A robot's driven wheel stands up through an opening in its base. This cover keeps tyre spray out of the electrics above. Origin: the robot's centre, on the base's top face; x outward, y rearward.

- Wheel: 160 diameter, 45 wide, centred at x = 190, 13 mm below the base's top; it rises by 10 on an arm, and moves 1.4 forward as it does.
- Opening: y = ±86 at the wheel, and out through the base's edge; from y = -14 to 34 it runs in to x = 86.
- Spring post: head 31 across at x = 128, y = 50, top at 102.
- M4 threads in the base at x = 119 and 169, y = ±96.
- Battery tray: side at x = 98.7; it covers the opening inboard of there.
- Side cover's lugs: from x = 183 outward, beyond y = ±92. Its foam tape starts about 227 out, level with the base's top.
- A 3 mm and a 4 mm cable leave upward at x = 154, y = -12.
- The right side has the same layout mirrored, except that its cables leave at y = +12.
- 300 a year, on little tooling money.

A deep open box at 300 a year suits vacuum forming: ABS over one male tool. A sheet clamped 15 mm outside the flange is stretched to about 2.4 times its area, so it starts 5 mm thick to leave the 2 mm drawn, on average. It is blown into a bubble first, so that it thins evenly. Forming asks for draft and round corners, so the walls lean by 3 degrees and the roof's inner edge has a 5 mm radius.

The mouth is 120 x 172 inside, centred at x = 164, and leaves 7 mm before and behind the wheel at rest, and just under 5 before it when it has risen. The spring post sets the depth: 107 mm clears its head by 5 above and about 3 beside.

The pan is the same fore and aft. Turned by half a turn it fits the other side, where the post then stands at its other end and the cable hole falls at y = +12. One tool and one piece serve both.

The flange, 129 x 204, stops 0.8 mm short of the battery tray and reaches just over the foam tape. The gap at the tray lies over the base's opening for 48 mm and would let spray through there, so a bead of neutral-cure silicone fills it once the tray is in. The tray's lower edge is rounded, and spray could creep along under it past a short bead; so the bead runs the flange's full 204 mm, and down onto the base at both ends. To take out the cover or the tray, one cuts the bead, and lays a new one afterwards. Its two outer corners are routed away for the side cover's lugs. Four 5 mm holes take M4 screws, and a 14 mm hole in the roof takes a grommet.

The model, in CadQuery:

```python
"""Wheel housing. Drawn mouth up, with its origin on the roof's inner face at the robot's x = 164; in the robot x points outward, y forward and z down.
It shuts wheel, brake and spring out of the body."""

import math
import cadquery as cq

SIDES = (1, -1)
CLEAR = {3: 3.4, 4: 4.5, 5: 5.5, 6: 6.6}


def corners(x, y, about=(0, 0)):
    return [(about[0] + s * x, about[1] + t * y) for t in (-1, 1) for s in SIDES]


HOUSING = (120, 172, 16)
HOUSING_H = 107
HOUSING_T = 2
HOUSING_DRAFT = 3
# The flange stops 0.8 short of the battery tray; a bead of neutral-cure silicone fills the gap
HOUSING_FLANGE, HOUSING_RELIEF, HOUSING_SCREWS, HOUSING_LEADS = (129, 204), (17, 90.5), corners(25, 96, (-20, 0)), (-10, 12)


def holes(d, spots, z0, z1):
    return cq.Workplane("XY", origin=(0, 0, z0)).pushPoints(spots).circle(d / 2).extrude(z1 - z0)


def rounded(size, grow=0):
    """A rectangle of a width and a height, with its corner radius."""
    w, h, r = size
    return cq.Sketch().rect(w + 2 * grow, h + 2 * grow).vertices().fillet(r + grow)


GROMMET_D = 14


def housing_body(grow, reach):
    return pan(HOUSING, HOUSING_H, HOUSING_DRAFT, HOUSING_T, grow, reach)


def housing_reliefs():
    """The flange's outer corners give way to the side cover's lugs."""
    x, y = HOUSING_RELIEF
    return (
        cq.Workplane("XY", origin=(0, 0, HOUSING_H - HOUSING_T))
        .pushPoints([(x + 35, s * (y + 15)) for s in SIDES])
        .rect(70, 30)
        .extrude(HOUSING_T)
        .edges("|Z")
        .fillet(3.5)
    )


def dish(size, depth, draft, radius, grow=0):
    """A drafted pan with a rounded foot: size is its mouth at z = depth, and its floor lies at z = -grow."""
    lean = math.tan(math.radians(draft))
    floor, mouth = [
        rounded(size, grow - (depth - z) * lean).moved(cq.Location(cq.Vector(0, 0, z)))
        for z in (-grow, depth)
    ]
    return (
        cq.Workplane("XY")
        .placeSketch(floor, mouth)
        .loft()
        .faces("<Z")
        .edges()
        .fillet(radius + grow)
    )


def pan(size, depth, draft, t, grow, reach):
    """A dish of wall t with its flange, grown outward from its wetted face."""
    z = depth - grow
    flange = cq.Workplane("XY", origin=(0, 0, z)).box(
        reach[0], reach[1], 10 + grow, centered=(True, True, False)
    )
    x, y = size[0] / 2 + t + 1, size[1] / 2 + t + 1
    root = cq.selectors.BoxSelector((-x, -y, z - 0.01), (x, y, z + 0.01))
    return dish(size, depth, draft, 5, grow).union(flange).edges(root).fillet(2 * t - grow)


result = (
    housing_body(HOUSING_T, HOUSING_FLANGE)
    .cut(housing_body(0, (240, 240)))
    .cut(housing_reliefs())
    .cut(holes(CLEAR[4] + 0.5, HOUSING_SCREWS, HOUSING_H - 5, HOUSING_H))
    .cut(holes(GROMMET_D, [HOUSING_LEADS], -5, 1))
)
```
